- Job: a facing along the underside of one half of a ceiling track, beside the slot in which vehicles run.
- Track half: flat underside 83 mm wide, from the slot's edge outward. Eleven M5 threads lie 40 mm from that edge, one at mid-length and the rest every 220 mm to either side. Over the full row their places stray by up to ±1.05 mm.
- Button heads of 9.5 mm diameter, 2.75 mm high, hold it.
- 15 mm tool holes in the underside, 1,282 mm either side of mid-length, must stay open.
- Vehicles pass 15 mm below the track's underside; keep at least 8 mm free under the screw heads.
- Load: its own weight. Cleanroom air.
- 400 a year.

The hard part is length: eleven threads over 2,200 mm will not all meet round holes. Only the middle hole is round, 5.5 mm, and it locates the strip. The other ten are slots of 7.5 × 5.5 mm along the strip. An M5 screw has 1.25 mm either way in them, more than the 1.05 mm of scatter, and its 9.5 mm head still bears 2 mm on each side of the slot.

Laser cutting from 5052 sheet makes outline, hole and slots in one setting without a tool. At 3 mm thick, strip and heads take 5.75 mm of the 15 mm gap and leave 9.25 mm. The 70 mm width keeps 5 mm back from the slot's edge, and the 2,400 mm length ends well before the tool holes.

The part in OpenSCAD (millimetres):

```openscad
// Sole strip.

$fn = 96;

eps = 0.01;

CLEAR = 5.5;  // M5
STRIP = [70, 2400, 3];
STRIP_SCREWS = [-1100 : 220 : 1100];
STRIP_SLOT = 7.5;  // the middle hole locates the strip; slots under the other heads take up what the pitch strays

// A slot along y, measured over its round ends.
module slot(length, width) {
    hull()
        for (side = [-1, 1])
            translate([0, side * (length - width) / 2])
                circle(d = width);
}

module strip() {
    translate([0, 0, -STRIP[2]])
        difference() {
            translate([-STRIP[0] / 2, -STRIP[1] / 2, 0])
                cube(STRIP);

            translate([0, 0, -eps])
                linear_extrude(STRIP[2] + 2 * eps)
                    for (y = STRIP_SCREWS)
                        translate([0, y])
                            if (y == 0)
                                circle(d = CLEAR);
                            else
                                slot(STRIP_SLOT, CLEAR);
        }
}

strip();
```
